- We need 100 of these a year, for the slack end of a tube conveyor.
- It carries the idler pulley and lets the belt be tensioned. The pulley turns on its own bearings; their fixed sleeve has a 12.1 mm bore and is 73.6 mm long.
- Datum: middle of the axle. The side plates' inner faces are at ±37 mm, their outer faces at ±45 mm.
- Each plate has an open slot 12.3 mm wide, along which the axle moves.
- Two M5 x 120 screws, one in the middle of each plate's thickness (±41 mm), pull the axle along the slots, square to its length.
- The belt pulls 26 N. With both strands set to that tension the axle carries 52 N.
- Nothing outside the plates limits its length. Indoor air.

The axle doesn't turn, so it needs no bearing seats: a 12 mm bright C45 bar slides through the sleeve and along both slots as it comes. It is sawn, faced to 98 mm and chamfered 0.5 mm. That leaves 4 mm beyond each plate, so it can't slip out of a slot while one side is being adjusted.

Threaded cross holes for the M5 screws lie at ±41 mm. Turning a screw draws its end of the axle along the slot, so belt tension and pulley alignment are set with the same two screws and no separate nuts.

Strength is ample. Taking all 52 N at the middle, the moment is 26 × 41 = 1,070 N mm; over a section modulus of 170 mm³ that is about 6 MPa. Blackening gives the bar light protection without building up on the fit.

CAD program (OpenSCAD, mm):

```openscad
// Idler axle.

$fn = 96;

LEAD = 0.5;  // lead-in chamfers
SIDE_T = 8;
SIDE_GAP = 74;
AXLE = [12, 98];

eps = 0.1;

function jack_zs() = [for (side = [-1, 1]) side * (SIDE_GAP + SIDE_T) / 2];

d = AXLE[0];
half = AXLE[1] / 2;

module axle() {
    difference() {
        rotate_extrude()
            polygon([
                [0, -half],
                [d / 2 - LEAD, -half],
                [d / 2, -half + LEAD],
                [d / 2, half - LEAD],
                [d / 2 - LEAD, half],
                [0, half]
            ]);
        for (z = jack_zs())
            translate([0, 0, z])
                rotate([0, 90, 0])
                    cylinder(r = 2.5, h = d + 2 * eps, center = true);
    }
}

axle();
```
